This bar carries the push of a return spring, about 100 N, from a piston in the shin of a prosthetic knee to the thigh, 2,000 a year. It swings on two 4 mm stainless pins 62.5 mm apart, each in a slot 2.7 mm wide that runs 4.5 mm past the pin's centre, and it passes through a 4 mm wide window in a moving link. Two round sleeves of 6.5 mm radius cross that window: with the knee straight, and measured from the upper pin along the line to the lower one, their centres lie at 9.8 mm, 5.0 mm to the front, and at 52.6 mm, 8.3 mm to the rear. As the knee bends, the upper sleeve swings past the front of the upper pin and almost half way round it, centre 11 mm from centre, and the lower one draws away to the rear. The bar must last 3 million strides without new grease.

A straight bar 4 mm wide would run into both sleeves: the upper one reaches 1.5 mm past the line between the pins, and the lower one comes within 1.8 mm of it. So the bar is an S with rounded bends, whose centreline swings 5.5 mm to the rear near the top and 1.9 mm to the front near the bottom.

The bends cost strength. 100 N at 5.5 mm off the line, on a section 2.5 × 4 mm, gives about 90 MPa with the direct load, which phosphor bronze bears. Bronze also runs well on greased stainless pins, where the pressure is 100 / (2.5 × 4) = 10 MPa, so the eyes need no bushes.

I cut the bar flat by laser from 2.5 mm sheet and ream both eyes to 4.05 mm in a jig. The eyes have a radius of 3.5 mm, which stays 1 mm inside the slots. The upper eye also clears the sleeve that swings round it, by 11 - 6.5 - 3.5 = 1 mm.

The model, in CadQuery:

```python
"""Extension bar."""

import math

import cadquery as cq

BAR_LENGTH, BAR_THICK, BAR_WIDTH, BAR_EYE_R = 62.5, 2.5, 4, 3.5
BAR_BENDS, BAR_BEND_R, BAR_FILLET = ((8, 6), (53, -2)), 8, 1.5  # it passes each sleeve by 1 mm, even at the hard stops
PIN_D = 4
PIN_EYE_D = PIN_D + 0.05

EYES = [(0, 0), (BAR_LENGTH, 0)]


def is_eye_corner(edge):
    """An upright edge where the bar runs into the rim of an eye."""
    c = edge.Center()
    return abs(c.y) > 0.01 and any(abs(math.hypot(c.x - x, c.y - y) - BAR_EYE_R) < 0.01 for x, y in EYES)


def bar_blank():
    """From the upper pin along +x, with the rear toward +y."""
    path = cq.Wire.makePolygon([cq.Vector(x, y, 0) for x, y in (EYES[0], *BAR_BENDS, EYES[1])]).fillet(BAR_BEND_R)
    eyes = cq.Workplane("XY").pushPoints(EYES).circle(BAR_EYE_R).extrude(BAR_THICK)
    return (
        cq.Workplane("XY")
        .add(path)
        .toPending()
        .offset2D(BAR_WIDTH / 2)
        .extrude(BAR_THICK)
        .union(eyes)
        .edges("|Z")
        .filter(is_eye_corner)
        .fillet(BAR_FILLET)
    )


pin_holes = cq.Workplane("XY").pushPoints(EYES).circle(PIN_EYE_D / 2).extrude(BAR_THICK)
bar = bar_blank().cut(pin_holes)

result = bar
```
